Background: a robot thumb swings on a shaft driven by a worm and wheel. This part holds both axes and ties them to the hand's frame.

Datum: middle of the swing axis. X runs along it, Y along the worm away from the motor, Z up.
- Worm axis 11 mm below. Its bearings are 5 x 11 x 3, outer face at y = -14.5, and 3 x 8 x 2.5, starting at y = 5.3. An M3 screw, 2.5 long, meets the worm's tip at y = 8.
- Wheel: rim radius 8.4, hubs 12.6 wide. Its shaft runs in two bushes, 7 mm outside and 3 long.
- Motor plate on the rear face: M2 screws at x = ±7.5, on the worm's height.
- Frame face at z = -26. Its edge runs askew, from y = -8 at one side of the part to -8.7 at the other; a foot may reach y = -7. Ahead of that the palm's wall leaves room down to z = -17, 4.4 mm wide there and 19.8 at z = -9.3.
- Beyond y = 5.3 the room narrows from 19.6 to 11 mm at y = 10.8. Top limit z = 5.3 over the swing axis, and -5.8 beyond y = 6.5. Behind y = -6.5 the thumb's base sits on this part at z = -1.5.
- A cover's M2 screw comes down at (±7, -11.8).
- Loads from a knock of 20 N on the thumb's tip: 210 N along the worm, 1.8 N m of twist on the frame.
- 40 a year, the same part in both hands.

The worm's bearings must line up and the 11 mm between the axes must hold under load, so I mill one aluminium block and bore its seats in line. At 40 a year a casting would still need all that machining.

A window 12.8 mm wide leaves two cheeks of 3.1 mm for the 3 mm bushes. Its floor breaks into the worm's bore, which is how the wheel reaches the thread. The window's corners have a 3 mm radius for the cutter.

Only the rear can reach the frame, so the foot stands there at the full 19 mm width. Two dowels 14.4 mm apart take the twist: 1.8 N m over 14.4 mm is 125 N each, about 40 MPa in a 2 mm pin. The two M2 screws hold it down, also against tipping. The worst is a knock away from the motor on the tip of a thumb swung upright. It gives 210 N at the wheel's pitch radius of 7.5 mm, plus 20 N x 26 mm: 2.1 N m about the frame's edge. That edge lies on average only 2.35 mm ahead of the screws, so each is pulled with about 450 N. In A2-70 stainless an M2 screw yields at about 930 N, so they hold, but they must be tightened to some 600 N.

Ahead of the foot the underside slopes in to a 4.2 mm keel, and the nose tapers to 10.4 mm, to stay inside the palm's wall and the thumb's base. Everything is symmetrical about the worm, so one part serves both hands.

The model, in CadQuery:

```python
"""Swing housing."""

import math
import cadquery as cq

DOWEL = (2, 8)
PRESS, RUN = -0.02, 0.03  # on the size of what goes in: the bushes are pressed, the dowels slide
SEAT_FIT = 0.01
LEAD_IN = 0.3
M2 = 2
M3 = 3
FRAME_T = 3.8  # the frame's thickness; the dowels stand out of it into the foot
KNUCKLE_Z = 9.5
MODULE = 0.6
TEETH = 25
WORM_D = 7
WHEEL_R = MODULE * TEETH / 2
WORM_Z = -WHEEL_R - WORM_D / 2
HOUSING_W, HOUSING_REAR, HOUSING_FRONT, HOUSING_TOP, HOUSING_BOTTOM, NOSE_TOP = 19, -14.5, 10.5, -1.5, -18.5, -6.2
WINDOW_W, WINDOW_REAR, WINDOW_FRONT, WINDOW_FLOOR, CUTTER_R = 12.8, -10.4, 6, -8.8, 3
REAR_BEARING, FRONT_BEARING = (5, 11, 3, 7), (3, 8, 2.5, 4.9)  # bore, outside, width, inner ring
REAR_SEAT_Y, FRONT_SEAT_Y, REAR_SEAT_ROOM, FRONT_SEAT_ROOM = HOUSING_REAR + REAR_BEARING[2], 5.3, 0.1, 0.3
WORM_BORE_D = 8.7
CHAMBER_END = 4.8
PLATE_SCREW_X = 7.5
POST, THREAD_DEPTH = (7, -11.8), 5
FRAME_Z = KNUCKLE_Z + HOUSING_BOTTOM
SWING_AT = (26, 19.4, 17)
CHIN_TOP = -9.3
SWING_BUSH = (7, 3)
SWING_CHEEK_R = 5
SWING_BOTTOM, SWING_KEEL, SWING_NOSE_W, SWING_FOOT_END, SWING_FOOT_SCREW, SWING_FOOT_DOWEL = -16.7, 4.2, 10.4, -7, (4, -10.7), (7.2, -12)

SWING_FOOT_Z = FRAME_Z - SWING_AT[2]
SWING_FOOT_SCREWS, SWING_FOOT_DOWELS = ([(-x, y), (x, y)] for x, y in (SWING_FOOT_SCREW, SWING_FOOT_DOWEL))
DOWEL_DEPTH = DOWEL[1] - FRAME_T + 0.5

DRILL_CONE, REAR_SEAT_D, FRONT_SEAT_D = math.tan(math.radians(20)) / 2, REAR_BEARING[1] + SEAT_FIT, FRONT_BEARING[1] + SEAT_FIT
REAR_SEAT_END, FRONT_SEAT_END = REAR_SEAT_Y + REAR_SEAT_ROOM, FRONT_SEAT_Y + FRONT_BEARING[2] + FRONT_SEAT_ROOM
WORM_BORE = [  # diameter, y: the rear bearing's seat, the worm's chamber, the front bearing's seat, the thrust screw's thread
    (REAR_SEAT_D + 2 * LEAD_IN, HOUSING_REAR), (REAR_SEAT_D, HOUSING_REAR + LEAD_IN), (REAR_SEAT_D, REAR_SEAT_END), (WORM_BORE_D, REAR_SEAT_END),
    (WORM_BORE_D, CHAMBER_END), (FRONT_SEAT_D, CHAMBER_END + (WORM_BORE_D - FRONT_SEAT_D) * DRILL_CONE), (FRONT_SEAT_D, FRONT_SEAT_END), (M3, FRONT_SEAT_END), (M3, HOUSING_FRONT),
]
PLATE_SCREWS = [(way * PLATE_SCREW_X, WORM_Z) for way in (-1, 1)]
POSTS = [(way * POST[0], POST[1]) for way in (-1, 1)]  # the base cover's screw takes one in the right hand, the other in the left


def housing_side():
    """The side outline of a worm housing."""
    return (
        cq.Workplane("YZ")
        .moveTo(HOUSING_REAR, SWING_FOOT_Z)
        .lineTo(SWING_FOOT_END, SWING_FOOT_Z)
        .lineTo(SWING_FOOT_END, SWING_BOTTOM)
        .lineTo(HOUSING_FRONT, SWING_BOTTOM)
        .lineTo(HOUSING_FRONT, NOSE_TOP)
        .lineTo(SWING_CHEEK_R, NOSE_TOP)
        .lineTo(SWING_CHEEK_R, 0)
        .threePointArc((0, SWING_CHEEK_R), (-SWING_CHEEK_R, 0))
        .lineTo(-SWING_CHEEK_R, HOUSING_TOP)
        .lineTo(HOUSING_REAR, HOUSING_TOP)
        .close()
    )


def housing():
    """A block with two cheeks for the wheel, and the worm's bearing seats in line."""
    block = housing_side().extrude(HOUSING_W / 2, both=True)
    for floor, front in ((NOSE_TOP, 2 * HOUSING_FRONT), (WINDOW_FLOOR, WINDOW_FRONT)):
        window = (
            cq.Workplane("XY", origin=(0, (WINDOW_REAR + front) / 2, floor))
            .box(WINDOW_W, front - WINDOW_REAR, 3 * SWING_CHEEK_R, centered=(True, True, False))
            .edges("|Z")
            .fillet(CUTTER_R)
        )
        block = block.cut(window)
    bore = (
        cq.Workplane("XY", origin=(0, 0, WORM_Z))
        .polyline([(0, HOUSING_REAR), *[(d / 2, y) for d, y in WORM_BORE], (0, HOUSING_FRONT)])
        .close()
        .revolve(360, (0, 0), (0, 1))
    )
    pin_hole = cq.Workplane("YZ").circle((SWING_BUSH[0] + PRESS) / 2).extrude(HOUSING_W, both=True)
    rear = cq.Workplane("XZ", origin=(0, HOUSING_REAR, 0))
    foot = cq.Workplane(cq.Plane(origin=(0, 0, SWING_FOOT_Z), xDir=(-1, 0, 0), normal=(0, 0, -1)))
    return (
        block.cut(bore)
        .cut(pin_hole)
        .copyWorkplane(rear)
        .pushPoints(PLATE_SCREWS)
        .hole(M2, THREAD_DEPTH)
        .copyWorkplane(foot)
        .pushPoints(SWING_FOOT_SCREWS)
        .hole(M2, THREAD_DEPTH)
        .copyWorkplane(foot)
        .pushPoints(SWING_FOOT_DOWELS)
        .cskHole(DOWEL[0] + RUN, DOWEL[0] + 2 * LEAD_IN, 90, DOWEL_DEPTH)
    )


def swing_nose():
    """The swing housing from above: narrow at the nose, where the thumb's base leaves less room."""
    half, nose = HOUSING_W / 2, SWING_NOSE_W / 2
    return (
        cq.Workplane("XY")
        .polyline([
            (-half, 2 * HOUSING_REAR), (half, 2 * HOUSING_REAR), (half, SWING_CHEEK_R),
            (nose, HOUSING_FRONT), (-nose, HOUSING_FRONT), (-half, SWING_CHEEK_R),
        ])
        .close()
    )


swing = (
    housing()
    .intersect(swing_nose().extrude(-2 * SWING_FOOT_Z, both=True))
    .copyWorkplane(cq.Workplane("XY", origin=(0, 0, HOUSING_TOP)))
    .pushPoints(POSTS)
    .hole(M2, THREAD_DEPTH)
)
for way in (-1, 1):  # the underside slopes in to a keel
    slope = (
        cq.Workplane("XZ", origin=(0, SWING_FOOT_END, 0))
        .polyline([
            (way * x, z)
            for x, z in ((SWING_KEEL / 2, SWING_BOTTOM), (SWING_KEEL / 2, SWING_FOOT_Z), (HOUSING_W, SWING_FOOT_Z), (HOUSING_W / 2, CHIN_TOP))
        ])
        .close()
        .extrude(-HOUSING_W)
    )
    swing = swing.cut(slope)

result = swing
```
